Front face of a bench autosampler, carrying console and capillary unions. x rearward from its face, y left from centre, z from bench, mm.
- Cover and plinth start at x 23.4: outside y ±155, z 8 to 450.
- Front panel behind: face x 21.5, sides y ±153.35, bends of 3 outside radius between them. It is screwed to four tapped M3 studs, 20 long, welded to the back of this face at y ±120, z 90/312.
- Rack window: y −142 to 76, z 150 to 295.
- Display, 154 x 86, centred (63, 397); M3 posts y 146.5/−20.5, z 359/435.
- Keys pass freely. Round 12: y −101.5/−120.5/−139.5, z 369/388.5/408/427.5. 19 x 6: y −35.5, same z; y 13/38.4/63.8/89.2/114.6, z 347.5. 12 x 6: y −83.1/−57.5, z 369/408; upright y −70.3, z 395.2/420.8.
- Key board M3 posts: (−130, 417.75), (−130, 378.75), (−55, 424), (−70.3, 380), (102, 333), (26, 333), (−90, 333).
- A bonded plate covers z 325 to 447.
- M10 unions: y −60/−90, z 44; their capillaries are tightened with 550 N mm.
- Ethanol wiping. 200 yearly.

The face must hold keys, display and unions in register and also close the case's front edge. I make it a shallow tray of 1.5 mm DC01, 310 x 442 mm, with four walls folded back 23 mm. They stiffen the face and reach 1.5 mm round the front panel, where its bends leave about 0.5 mm a side, and there is a 0.4 mm seam to the cover. A bend relief 3 mm square and 3.75 mm deep stays open at each front corner; behind it the walls close to 0.2 mm and need no weld. Powder coat gives the colour and covers the cut edges.

The laser cuts every opening in the flat blank. Key holes are 0.7 mm larger than the caps all round, so the steel never rubs a key. The five keys under the display share its opening of 156 x 103 mm, which leaves 22 separate key holes.

Eleven 4.2 mm holes take pressed-in posts for display and key board. All lie under the bonded plate, so none shows. The union holes are 10.2 mm for the M10 threads, and each union clamps the sheet between its head and a nut.

The model, in build123d:

```python
"""Bezel."""

from build123d import *

UP = (0, 0, 1)
DOWN = (0, 0, -1)
FRONT = (-1, 0, 0)
REAR = (1, 0, 0)
LEFT = (0, 1, 0)
T = 1.5
HALF = 155
TOP = 450
FOOT = 8
BEZEL = 23
CLINCH_HOLE = 4.2
WINDOW_LEFT = 76
WINDOW_RIGHT = -142
WINDOW_TOP = 295
BAY_Z = 150  # the window's sill
SCREEN_LEFT, SCREEN_RIGHT, SCREEN_LOW, SCREEN_HIGH = 141, -15, 339, 442
KEY_ROWS, KEY_ROUND, KEY_LONG, KEY_SHORT = [369 + 19.5 * i for i in range(4)], 12, (19, 6), (12, 6)
ARROW_Y, ARROW_STEP, SOFT_KEY_Z = -70.3, 12.8, 347.5
UNION_Y = (-60, -90)
UNION_Z = 44
KEY_BOARD_HOLES = [(-130, 417.75), (-130, 378.75), (-55, 424), (-70.3, 380), (102, 333), (26, 333), (-90, 333)]


def at(x, y, z, way):
    return Location(Plane((x, y, z), z_dir=way))


CONSOLE = Location(Plane((0, 0, 0), x_dir=LEFT, z_dir=REAR))
UNIONS = [at(0, y, UNION_Z, FRONT) for y in UNION_Y]
ROUND_KEYS = [Pos(-101.5 - 19 * i, z) for z in KEY_ROWS for i in range(3)]
LONG_KEYS = [Pos(13 + 25.4 * i, SOFT_KEY_Z) for i in range(5)] + [Pos(-35.5, z) for z in KEY_ROWS]
SHORT_KEYS = [Pos(ARROW_Y + side * ARROW_STEP, z) for z in KEY_ROWS[::2] for side in (-1, 1)]
SHORT_KEYS += [Pos(ARROW_Y, KEY_ROWS[2] + side * ARROW_STEP) * Rot(0, 0, 90) for side in (-1, 1)]
DISPLAY_HOLES = [(y, z) for y in (SCREEN_LEFT + 5.5, SCREEN_RIGHT - 5.5) for z in (359, 435)]


def block(xs, ys, zs):
    return Pos(xs[0], ys[0], zs[0]) * Solid.make_box(xs[1] - xs[0], ys[1] - ys[0], zs[1] - zs[0])


def fold(plane, corners, start, end, t=T, r=None):
    """A folded strip whose outside runs anticlockwise through the corners."""
    outside = [Vector(corner) for corner in corners]
    normals = [Vector(UP).cross(b - a).normalized() for a, b in zip(outside, outside[1:])]
    inside = [corner + t * (a + b) for corner, a, b in zip(outside, [Vector(), *normals], [*normals, Vector()])]
    with BuildPart() as strip:
        with BuildSketch(plane.offset(start)) as side:
            Polygon(*outside, *inside[::-1], align=None)
            for bends, radius in ((outside[1:-1], (r or t) + t), (inside[1:-1], r or t)):
                fillet([side.vertices().sort_by_distance(bend)[0] for bend in bends], radius)
        extrude(amount=end - start, dir=plane.z_dir)
    return strip.part


def pan(length, width, depth):
    """A tray open to +z; behind the open bend reliefs, ears on its walls close the corners to a hairline."""
    with BuildPart() as tray:
        for plane, span, reach, ear in ((Plane.XZ, length / 2, width / 2, T + 0.2), (Plane.YZ, width / 2, length / 2, 0)):
            add(fold(plane, [(-span, depth), (-span, 0), (span, 0), (span, depth)], 2 * T - reach, reach - 2 * T))
            with BuildSketch(plane):
                with Locations(*[(side * (span - T / 2), (depth + 2.5 * T) / 2) for side in (-1, 1)]):
                    Rectangle(T, depth - 2.5 * T)
            extrude(amount=reach - ear, both=True)
    return tray.part


def drills(places, d, depth=6):
    return [place * Pos(0, 0, -depth) * Solid.make_cylinder(d / 2, depth) for place in places]


def key_holes(play):
    with BuildSketch() as holes:
        with Locations(ROUND_KEYS):
            Circle(KEY_ROUND / 2 + play)
        for places, (length, width) in ((LONG_KEYS, KEY_LONG), (SHORT_KEYS, KEY_SHORT)):
            with Locations(places):
                SlotOverall(length + 2 * play, width + 2 * play)
    return holes.sketch


def screen():
    return block((-1, T), (SCREEN_RIGHT, SCREEN_LEFT), (SCREEN_LOW, SCREEN_HIGH))


with BuildPart() as bezel:
    add(Location(Plane((0, 0, (TOP + FOOT) / 2), x_dir=DOWN, z_dir=REAR)) * pan(TOP - FOOT, 2 * HALF, BEZEL))
    add([block((0, T), (WINDOW_RIGHT, WINDOW_LEFT), (BAY_Z, WINDOW_TOP)), screen()], mode=Mode.SUBTRACT)
    with BuildSketch(Plane(CONSOLE)):
        add(key_holes(0.7))
        with Locations(DISPLAY_HOLES + KEY_BOARD_HOLES):
            Circle(CLINCH_HOLE / 2)
    extrude(amount=T, mode=Mode.SUBTRACT)
    add(drills(UNIONS, 10.2), mode=Mode.SUBTRACT)

result = bezel.part
```
